This gear drives the axle of a toy car from a small motor below it.

Requirements, measured outboard from the face of the axle's bearing plate:
- The axle is plated steel, 1.97 to 2.02 mm before 5 µm of plating, with a straight knurl from 2.4 mm outwards. The gear turns with it, and a child fits it by hand.
- The pinion is nylon: 8 teeth, module 0.5, 20°, profile shift +0.35. It spans −0.3 to 4.7 mm. The reduction is 7.5 to 1.
- Gear centres are 17.07 mm apart, opening to 17.17 mm under load.
- The gear's inner end also locates the axle against the plate, with 0.4 mm of play either way.
- The road wheel begins at 9.2 mm.
- Torque is 7.1 mN m stalled; speed is up to 670 rpm.
- 100,000 a year.

The ratio sets 60 teeth, 31 mm over the tips. The load is small: 7.1 mN m / 15 mm = 0.47 N at the teeth. Acetal runs well against a nylon pinion, and moulding gives teeth and bore in one shot.

The toothed rim is 2 mm wide. With the play set, it stands 1.4 to 3.4 mm from the plate, and the 0.4 mm of float either way keeps it fully on the pinion. A hub 5.5 mm across extends 1 mm inwards to run on the plate and 2 mm outwards, so the bore is 5 mm long.

Most of that bore is a 2.05 mm guide, which lines the gear up as it slides on. Only the last 1 mm, at 1.92 mm, grips, and it sits over the knurl. That keeps the push-on force down in a plastic this stiff. The hub has 1.2° of draft on its outer part, 1.7° on its inner part, and 0.4 mm root radii, and is fed by a ring gate on its outer end.

The model, in CadQuery:

```python
"""Axle gear. The toothed rim's inner face lies on z = 0, 1.4 mm outboard of the bearing plate's face; z points outboard."""

import math
import cadquery as cq

PRESS_BORE, GUIDE_BORE = 1.92, 2.05  # a hub slides on over its guide and is tight only on a short land at its end
GEAR_GRIP = 1  # that land, in acetal: 50 to 90 N to push on
LEAD_IN = 0.3
DRAFT = 1
SLOPE = math.tan(math.radians(DRAFT))
MODULE = 0.5
PRESSURE = math.radians(20)
BACKLASH = 0.05  # off each gear's tooth
GEAR_TEETH, GEAR_T, GEAR_HUB, GEAR_HUB_IN, GEAR_HUB_OUT = 60, 2, 5.5, 1, 2
ROOT_R = 0.4  # where a hub meets its wheel


def polar(radius, degrees):
    return radius * math.cos(math.radians(degrees)), radius * math.sin(math.radians(degrees))


def wheel_hub(d, root, tip):
    """A drafted hub with a round root."""
    outward = math.copysign(1, tip - root)
    bulge = ROOT_R * (1 - math.sqrt(0.5))
    return (
        cq.Workplane("XZ")
        .moveTo(0, root)
        .lineTo(d / 2 + ROOT_R, root)
        .threePointArc((d / 2 + bulge, root + outward * bulge), (d / 2, root + outward * ROOT_R))
        .lineTo(d / 2 - abs(tip - root) * SLOPE, tip)
        .lineTo(0, tip)
        .close()
        .revolve(360, (0, 0, 0), (0, 1, 0))
    )


def press_bore(mouth, end, grip):
    """A bore for a pushed-in shaft: lead-in, guide, and the land that grips."""
    inward = math.copysign(1, end - mouth)
    land, guide, tight = end - inward * grip, GUIDE_BORE / 2, PRESS_BORE / 2
    return (
        cq.Workplane("XZ")
        .polyline([(0, mouth), (guide + 0.2, mouth), (guide, mouth + inward * LEAD_IN), (guide, land - inward * LEAD_IN), (tight, land), (tight, end), (0, end)])
        .close()
        .revolve(360, (0, 0, 0), (0, 1, 0))
    )


def toothed(teeth):
    """The outline of an involute gear, with a tooth on +x."""
    pitch = MODULE * teeth / 2
    base, root, tip = pitch * math.cos(PRESSURE), pitch - MODULE * 1.25, pitch + MODULE
    half = (math.pi / 2 - BACKLASH / MODULE) / teeth + math.tan(PRESSURE) - PRESSURE
    middle = (root + tip) / 2

    def flank(radius, tooth, side):
        roll = math.acos(base / radius)
        return polar(radius, 360 * tooth / teeth + side * math.degrees(half - math.tan(roll) + roll))

    outline = cq.Workplane("XY").moveTo(*flank(root, 0, -1))
    for tooth in range(teeth):
        outline = (
            outline
            .threePointArc(flank(middle, tooth, -1), flank(tip, tooth, -1))
            .threePointArc(polar(tip, 360 * tooth / teeth), flank(tip, tooth, 1))
            .threePointArc(flank(middle, tooth, 1), flank(root, tooth, 1))
            .threePointArc(polar(root, 360 * (tooth + 0.5) / teeth), flank(root, tooth + 1, -1))
        )
    return outline.close()


gear = (
    toothed(GEAR_TEETH)
    .extrude(GEAR_T)
    .union(wheel_hub(GEAR_HUB, 0, -GEAR_HUB_IN))
    .union(wheel_hub(GEAR_HUB, GEAR_T, GEAR_T + GEAR_HUB_OUT))
    .cut(press_bore(-GEAR_HUB_IN, GEAR_T + GEAR_HUB_OUT, GEAR_GRIP))
)

result = gear
```
